This plate closes the underside of a desk microphone's plastic base, carries a 0.46 kg weight on its upper face and should itself add steadiness; 20,000 a year are needed, for indoor use. With the stem's axis as origin, y to the rear and heights from the table, the opening is symmetrical and bounded by arcs through (0, 58), (47, 48.8), (52.8, -22), (52.5, -88.8) and (0, -103.5), with 5 mm corners and a flat across the rear at y = 57; the rim is at 3 mm and the walls lean inward 3 degrees going up. Four bosses end at 5.5 mm, for 3.5 mm screws at (±33.5, 46.5) and (±30, -88), the weight takes M3 screws at (0, 0) and (0, -50), and four stick-on feet, 12 mm across and 4 mm thick, go near the corners.

Weight low down is welcome here, so the plate is steel: DC01, 1.5 mm thick, about 0.18 kg. It is blanked and pierced in one stroke, tumbled and zinc-plated.

Its upper face bears on the bosses at 5.5 mm, which puts its underside at 4 mm, 1 mm inside the rim. The edge is hidden, and the 4 mm feet reach the table.

The outline follows the opening with a gap of 0.5 mm at the rim. Because the walls lean inward, nearly 0.4 mm is left at the plate's upper edge. The rear is cut straight at y = 56.5 to clear the flat wall there.

The boss holes are 4 mm for the 3.5 mm screws and the weight's holes 3.4 mm for M3, which leaves play for small errors of position. The plate stays flat, with no bends to form.

The part in OpenSCAD (millimetres):

```openscad
// Bottom plate. The stem's axis is at x = y = 0; z = 0 is the plate's underside, 4 mm above the table.

$fn = 96;

WALL = 2.5;
BASE_REAR = 60.5;
BASE_REAR_CORNER = [49.5, 50.5];
BASE_SIDE = [55.3, -22];
BASE_FRONT_CORNER = [55, -90.5];
BASE_FRONT = -106;
CORNER_R = 5;
FLOOR_T = 1.5;
BOSSES = [for (p = [[33.5, 46.5], [30, -88]], s = [-1, 1]) [s * p.x, p.y]];
WEIGHT_Y = -25;
WEIGHT_SCREWS = [[0, -25], [0, 25]];
OUTPUT_SUNK = 1.4;
OUTPUT_WALL = 2.1;
eps = 0.01;

function left(p) = [-p.x, p.y];

// Centre of the circle through three points.
function arc_centre(a, b, c) =
    let (d = 2 * (a.x * (b.y - c.y) + b.x * (c.y - a.y) + c.x * (a.y - b.y)))
    [
        (a * a) * (b.y - c.y) + (b * b) * (c.y - a.y) + (c * c) * (a.y - b.y),
        (a * a) * (c.x - b.x) + (b * b) * (a.x - c.x) + (c * c) * (b.x - a.x)
    ] / d;

// The disc whose rim runs through three points, made smaller by r.
module arc_disc(a, b, c, r) {
    centre = arc_centre(a, b, c);
    translate(centre) circle(r = norm(a - centre) - r, $fn = 1440);
}

// An outline of four arcs with round corners, alike left and right.
module plan(r, inset = 0) {
    rear = [0, BASE_REAR - inset];
    front = [0, BASE_FRONT + inset];
    side = BASE_SIDE - [inset, 0];
    rear_corner = BASE_REAR_CORNER - [inset, 0.7 * inset];
    front_corner = BASE_FRONT_CORNER + [-inset, 0.7 * inset];

    offset(r = r)
        intersection() {
            arc_disc(rear_corner, rear, left(rear_corner), r);
            arc_disc(left(rear_corner), left(side), left(front_corner), r);
            arc_disc(left(front_corner), front, front_corner, r);
            arc_disc(front_corner, side, rear_corner, r);
        }
}

module rear_cut() {
    translate([-100, BASE_REAR - OUTPUT_SUNK - OUTPUT_WALL - 0.5, -5])
        cube([200, 20, 10]);
}

module hole(d) {
    translate([0, 0, -eps]) cylinder(d = d, h = FLOOR_T + 2 * eps);
}

module plate() {
    difference() {
        linear_extrude(FLOOR_T) plan(r = CORNER_R, inset = WALL + 0.5);
        rear_cut();
        for (p = BOSSES) translate(p) hole(2 * 2);
        translate([0, WEIGHT_Y, 0])
            for (p = WEIGHT_SCREWS) translate(p) hole(2 * 1.7);
    }
}

plate();
```
